Where the robot's lead bundle leaves the upper arm for the elbow, something must hold it, so that the moving loop beyond doesn't drag on the leads under the cable cover.

Measure x across the arm and z along it from the shoulder joint. Two M6 screws at x = ±26, z = 510 pass through spacers that stand about 17 mm off the arm; the part sits on these. The cover, 71 mm wide inside, lies on top of it and ends at z = 522.

The bundle is 40 mm wide and 12 thick, and runs underneath. It must be held at x = -3, z = 538, where it already leans 15° toward -x. A 4.8 mm cable tie is standard here. Allow 50 N at the tie in any direction. Expect spatter. 1,500 a year.

Spacers and cover already make a sandwich, so a flat plate between them needs no screws of its own. I cut it by laser from 2 mm S355 and powder-coat it.

Under the cover it is 66 mm wide, which leaves 2.5 mm to each flange. Past the cover's end it widens toward -x and its top edge slopes, following the bundle's lean.

Two slots of 3 by 7 mm take the tie. They are 44 mm apart, so 41 mm lies between them for the 40 mm bundle. The pair is turned by 15°, so the tie crosses the leads squarely and doesn't pull them sideways. About 10 mm of sheet remains outside each slot.

The tie sits 28 mm beyond the screws. At 50 N the bending stress across the two 6.6 mm screw holes is 50 × 28/(52.8 × 2²/6) = 40 MPa, so 2 mm is ample.

The model, in OpenSCAD:

```openscad
// Upper clamp.

$fn = 96;

CLEARANCE = 6.6;  // M6

SPACER_Y = -194;
SPACER_LENGTH = 18;
CLAMP_THICK = 2;
COVER_HALF = 37;
CLAMP_Y = SPACER_Y - SPACER_LENGTH;
CLAMP_SKEW = 15;
COVER_BOLTS = [for (x = [-26, 26]) [x, 510]];
TIE_SPAN = 44;
UPPER_TIE_SEAT = [-3, 538];

half = COVER_HALF - 4;

function unit(v) = v / norm(v);

// Points of the arc that rounds the corner here, between its neighbours.
function rounded(before, here, after, radius) =
    let (
        back = unit(before - here),
        on = unit(after - here),
        opening = acos(back * on),
        centre = here + unit(back + on) * radius / sin(opening / 2),
        start = here + back * radius / tan(opening / 2) - centre,
        from = atan2(start[1], start[0]),
        turn = sign(cross(on, back)) * (180 - opening),
        steps = ceil(abs(turn) * $fn / 360)
    )
    [for (i = [0:steps]) centre + radius * [cos(from + turn * i / steps), sin(from + turn * i / steps)]];

// A face through corners (u, v, radius).
module outline(corners) {
    n = len(corners);
    points = [for (c = corners) [c[0], c[1]]];
    polygon([
        for (k = [0:n - 1])
            each rounded(points[(k + n - 1) % n], points[k], points[(k + 1) % n], corners[k][2])
    ]);
}

// Two slots for a cable tie.
module tie_slots(span = TIE_SPAN) {
    for (x = [-span / 2, span / 2])
        translate([x, 0])
            offset(r = 1)
                square([1, 5], center = true);
}

// The profile is drawn in x and z, and extruded toward -y.
translate([0, CLAMP_Y, 0])
    rotate([90, 0, 0])
        linear_extrude(height = CLAMP_THICK)
            difference() {
                outline([
                    [-half, 498, 4],
                    [half, 498, 4],
                    [half, 535, 10],
                    [half - 7, 562, 4],
                    [-half - 9, 544, 4],
                    [-half, 524, 10]
                ]);
                for (p = COVER_BOLTS)
                    translate(p)
                        circle(d = CLEARANCE);
                translate(UPPER_TIE_SEAT)
                    rotate(CLAMP_SKEW)
                        tie_slots();
            }
```
